Two upright walls carry a platform with a sensor tower 70 mm above a rover's deck, and electronics stand between them. Measured from the rover's middle, the wall stands centred at 153 mm, with the electronics' floor ending at 142 mm and the platform's edge at 169 mm; the platform is 268 mm long. Deck (4 mm) and platform (15 mm) each have two 6.6 mm holes on the wall's centre line, 228 mm apart, and in a hard turn on dry asphalt one wall takes 65 N sideways at its top, with 225 N down or 65 N up. The yearly need is two, for outdoor use.

The loads are small, but they reach the wall through only two screws at each edge. The thickness has to give those screws a lever against tipping. I choose 16 mm flat bar in 6061: 65 N at 70 mm is 4.6 N m, which over the 8 mm from screw to edge pulls each of the two screws with about 285 N, or 320 N with the lift. An M6 carries that easily.

The same 16 mm leaves 5 mm of metal on either side of the thread, and 3 mm between wall and electronics floor.

The bar is sawn, then its ends are squared to 260 mm. Its 70 mm width sets the platform's height. Both edges have M6 threads 14 mm deep, 114 mm either side of the middle, so the wall fits either way up. Tumbling takes off the sharp edges.

The model, in FreeCAD:

```python
"""Riser wall. The origin is the middle of its lower edge, not the rover's middle; x runs along the wall and z up."""

import FreeCAD as App
import Part
from FreeCAD import Vector

VALVE_D = 7.7
WALL_L = 260
WALL_T = 16
WALL_H = 70
WALL_SCREWS = (-114, 114)
C_MOUNT = 25.4
PITCH = {3: 0.5, 4: 0.7, 5: 0.8, 6: 1, 8: 1.25, 10: 1.5, 12: 1.5, 16: 1.5, 22: 1.5, VALVE_D: 0.794, C_MOUNT: 0.794}  # fine from M12, as on glands
UP, DOWN = Vector(0, 0, 1), Vector(0, 0, -1)


def tapped(at, along, size, thread):
    """A tapped hole; a blind one is drilled two pitches deeper than its thread."""
    return {
        "at": Vector(*at),
        "along": along,
        "d": round(size - PITCH[size] + 0.01, 1),
        "depth": thread + 2 * PITCH[size],
        "tap": size,
        "tap_depth": thread,
    }


def drill(part, holes):
    """Cuts holes out of the part that is being built."""
    for h in holes:
        at, along = h["at"], h["along"]
        r, depth = h["d"] / 2, h["depth"]
        part = part.cut(Part.makeCylinder(h["tap"] / 2, h["tap_depth"], at, along))
        part = part.cut(Part.makeCylinder(r, depth, at, along))
        part = part.cut(Part.makeCone(r, 0, 0.6 * r, at + along * depth, along))
    return part


WALL_HOLES = [tapped((x, 0, z), along, 6, 14) for x in WALL_SCREWS for z, along in ((0, UP), (WALL_H, DOWN))]

wall = Part.makeBox(WALL_L, WALL_T, WALL_H, Vector(-WALL_L / 2, -WALL_T / 2, 0))
wall = drill(wall, WALL_HOLES).removeSplitter()

result = wall
Part.show(result)
```
